Under the bowl of a 2.4 kW camping burner, gas from a jet must draw in air and start mixing before it turns up into the burner. We need the pipe that does this. Distances are from the face of the elbow it joins.

- Elbow: brass, with a socket 8 mm across and 7 mm deep. The joint must stand the burner's heat.
- Jet holder at the other end: M10 × 1 male thread, 6.5 mm long, with a shoulder that seats on the pipe. The jet's tip is 10.5 mm inside that shoulder; its hexagon is 6 mm across flats.
- The user unscrews the holder with a spanner from outside the bowl, whose edge is 40.5 mm away.
- The bowl's floor is 7 mm above the pipe's axis.
- Air comes from the space under the bowl. Pressure in the pipe is close to atmospheric.
- One per stove, 3,000 a year.

The pipe is 40 mm long, which brings the holder's hexagon to the bowl's edge for the spanner. The jet's tip then lies 29.5 mm from the elbow. Four 5 mm air holes are centred at 27.5 mm, so the gas leaves the jet right at the air. Together they open 79 mm², against 33 mm² in the 6.5 mm throat, so the throat limits the flow and not the holes.

Round the jet the bore is 9 mm, which clears its hexagon's 6.9 mm corners. From the tip to the pipe's end is about 33 mm, or five throat diameters of mixing.

The head is 12 mm across. It clears the bowl's floor by 1 mm and leaves 1 mm of wall round the M10 thread. That is thin, but it holds no pressure. Beyond the head the pipe slims to 9 mm, and a 7.9 mm spigot 4 mm long goes into the socket for brazing.

Brass C360 turns, taps and brazes well. The air holes are drilled in a jig.

The part in OpenSCAD (millimetres):

```openscad
// Inlet pipe. The injector: the jet blows along it, and draws its air from under the bowl.

$fn = 96;

SOCKET_D = 8;
PIPE_D = 9;
PIPE_NECK = 21;
PIPE_L = 40;
PIPE_HEAD_D = 12;
THROAT_D = 6.5;
PIPE_SPIGOT = 4;
PIPE_TAP = 8;
CHAMBER_DEEP = 16;
INTAKE_D = 5;
INTAKE_Z = 27.5;
HOLDER_THREAD = 10;
HOLDER_PITCH = 1;
eps = 0.01;

PIPE_OUTSIDE = [
    [SOCKET_D / 2 - 0.05, -PIPE_SPIGOT],
    [SOCKET_D / 2 - 0.05, 0],
    [PIPE_D / 2, 0],
    [PIPE_D / 2, PIPE_NECK],
    [PIPE_HEAD_D / 2, PIPE_NECK + 1.5]
];

// A solid about z from corners [radius, z].
module turned(profile) {
    rotate_extrude() polygon(profile);
}

// A blind hole with the drill's point, down from z = 0.
module drilled(d, depth) {
    turned([[0, eps], [d / 2, eps], [d / 2, -depth], [0, -depth - 0.3 * d]]);
}

module pipe() {
    difference() {
        turned(concat(
            [[0, -PIPE_SPIGOT]],
            PIPE_OUTSIDE,
            [[PIPE_HEAD_D / 2, PIPE_L], [0, PIPE_L]]
        ));

        // throat
        translate([0, 0, -PIPE_SPIGOT - eps])
            cylinder(d = THROAT_D, h = PIPE_SPIGOT + PIPE_L + 2 * eps);

        // chamber
        translate([0, 0, PIPE_L])
            drilled(HOLDER_THREAD - HOLDER_PITCH, CHAMBER_DEEP);

        // holder thread
        translate([0, 0, PIPE_L - PIPE_TAP])
            cylinder(d = HOLDER_THREAD, h = PIPE_TAP + eps);

        // air intakes
        for (angle = [45, 135])
            translate([0, 0, INTAKE_Z])
                rotate([90, 0, angle])
                    cylinder(d = INTAKE_D, h = 2 * PIPE_HEAD_D, center = true);
    }
}

pipe();
```
